To raise or lower an outboard motor, the user pulls on a handle between the ends of two steel rails.
- The rails' inner faces are 58.6 mm apart. An M8 bolt passes through both and draws them against the handle.
- The rail ends are rounded to 11 mm radius about that bolt.
- In the lowest position the back of an arm lies 29 mm from the bolt's axis, and fingers must pass between.
- Hard pull: 250 N, up or down.
- Wet hands, sun and salt.
- 2,000 a year, with no tooling money for this part.

The bolt carries the pull, so the handle only has to fill the hand and hold the rails apart. A plain PVC tube does that. It can't rust, and it needs no mould: it is sawn from 20 mm PVC rod and drilled through. Stock 20 mm PVC pipe won't do, since its wall is only about 1.5 to 2 mm and this one is (20 − 8.5) / 2 = 5.75 mm.

The outside is 20 mm. That leaves 29 − 10 = 19 mm for fingers over the arm in the lowest position, which is already tight, so I don't go thicker. It also keeps the tube 1 mm inside the rails' rounded ends. The bore is 8.5 mm, an easy fit on the M8 bolt.

The tube is 58.6 mm long, the full distance between the rails, and its square ends set their spacing. That is room for about three fingers.

The part in FreeCAD (millimetres):

```python
"""Grip."""

import FreeCAD as App
import Part
from FreeCAD import Vector

SIDE_PLAY = 0.3
NYLON = 2
SHEET = 2.5
ARM_WIDTH = 45
GRIP_D, GRIP_BORE = 20, 8.5
CHEEK_IN = ARM_WIDTH / 2 + NYLON + SIDE_PLAY
CHEEK_OUT = CHEEK_IN + SHEET
RAIL_IN = CHEEK_OUT + NYLON
GRIP_LENGTH = 2 * RAIL_IN

body = Part.makeCylinder(GRIP_D / 2, GRIP_LENGTH)
bore = Part.makeCylinder(GRIP_BORE / 2, GRIP_LENGTH + 2, Vector(0, 0, -1))

result = body.cut(bore)
Part.show(result)
```
